A storage shelf of up to 600 kg with its load rides on a robot's flat disc, on two steel runners 30 mm wide. Blocks on the disc keep the runners from sliding off sideways. Eight a robot makes 1,600 a year.

Datum: the M5 thread in the disc's upper face that is yours to use. A 3 mm rubber mat surrounds the block, and the runner rests on it. When centred, the runner's near side passes 20 mm from the thread. It may come down up to 10 mm nearer and should be led back. As the robot drives in, runners pass 28 mm above the disc. In a hard stop, each block holds 165 N from the runner's side. Leave a way through for a 3.6 mm cable tie. Make it cheap to replace.

1,600 a year pays for a small mould, and ABS is tough and cheap. The block is 36 x 22 and 17 high, so runners pass 11 mm above it.

Its toe ends 18 mm from the screw, 2 mm short of a centred runner. The toe is 6 high and so stands 3 above the mat. That upright step is 15 wide between its rounded corners and takes the 165 N at 165 / (15 x 3) = 3.7 MPa. Behind it a ramp rises 11 mm over 22, about 27 degrees, and leads back a runner that lands off line. Whether the hollow ramp bears a laden runner is to be tested: off line, the shelf lands on four of the eight blocks, with about 600 x 9.81 / 4 = 1,470 N on each.

Walls are 2.5 thick, and the ramp 2.2 to 2.4, round a hollow that opens downward, and sides draft 1.5 degrees for the mould. The M5 head sinks into a boss and bears on a 2.5 floor. The 4 mm tie hole is drilled afterwards, which saves a slide in the mould.

The model, in build123d:

```python
"""Locating block."""

from build123d import *

CLEAR = {3: 3.4, 4: 4.5, 5: 5.5, 6: 6.6, 8: 9, 10: 11, 12: 13.5}
LOW = (Align.CENTER, Align.CENTER, Align.MIN)
BLOCK_L, BLOCK_W, BLOCK_H, BLOCK_TOE, BLOCK_WALL, BLOCK_DRAFT = 36, 22, 17, 6, 2.5, 1.5
TIE_AT, TIE_D = (11, 0, 9), 4  # for a cable tie


def facing(at, way):
    return Plane(origin=at, z_dir=way).location


def wedge(inset):
    """The block's outside, or its hollow so far within it."""
    x = BLOCK_L / 2
    with BuildPart() as solid:
        with BuildSketch():
            RectangleRounded(BLOCK_L - 2 * inset, BLOCK_W - 2 * inset, 3.5 - inset)
        extrude(amount=BLOCK_H, taper=BLOCK_DRAFT)
        with BuildSketch(Plane.XZ) as side:
            top, toe = BLOCK_H - inset, BLOCK_TOE - 1.1 * inset
            Polygon((-x, 0), (x - inset, 0), (x - inset, top), (x - 14, top), (-x, toe), align=None)
            fillet(side.vertices().group_by(Axis.Y)[-1], 5 - inset)
        extrude(amount=BLOCK_W, both=True, mode=Mode.INTERSECT)
    return solid.part


def block_hollow():
    with BuildPart() as hollow:
        add(wedge(BLOCK_WALL))
        Cone(6.3, 6.7, BLOCK_H, align=LOW, mode=Mode.SUBTRACT)  # the screw's boss
        fillet([edge for edge in hollow.edges() if edge.bounding_box().min.Z > 0.5], 0.65)
    return hollow.part


def block_outside():
    with BuildPart() as block:
        add(wedge(0))
        Hole(CLEAR[5] / 2)
        with Locations((0, 0, BLOCK_WALL)):
            Cone(4.9, 5.3, BLOCK_H, align=LOW, mode=Mode.SUBTRACT)
        fillet(block.edges().filter_by(GeomType.CIRCLE).filter_by_position(Axis.Z, BLOCK_WALL, BLOCK_WALL + 0.1).sort_by(SortBy.RADIUS)[-1], 0.6)
    return block.part


with BuildPart() as block:
    add(block_outside())
    add(block_hollow(), mode=Mode.SUBTRACT)
    with Locations(facing(TIE_AT, (0, 1, 0))):
        Hole(TIE_D / 2)

result = block.part
```
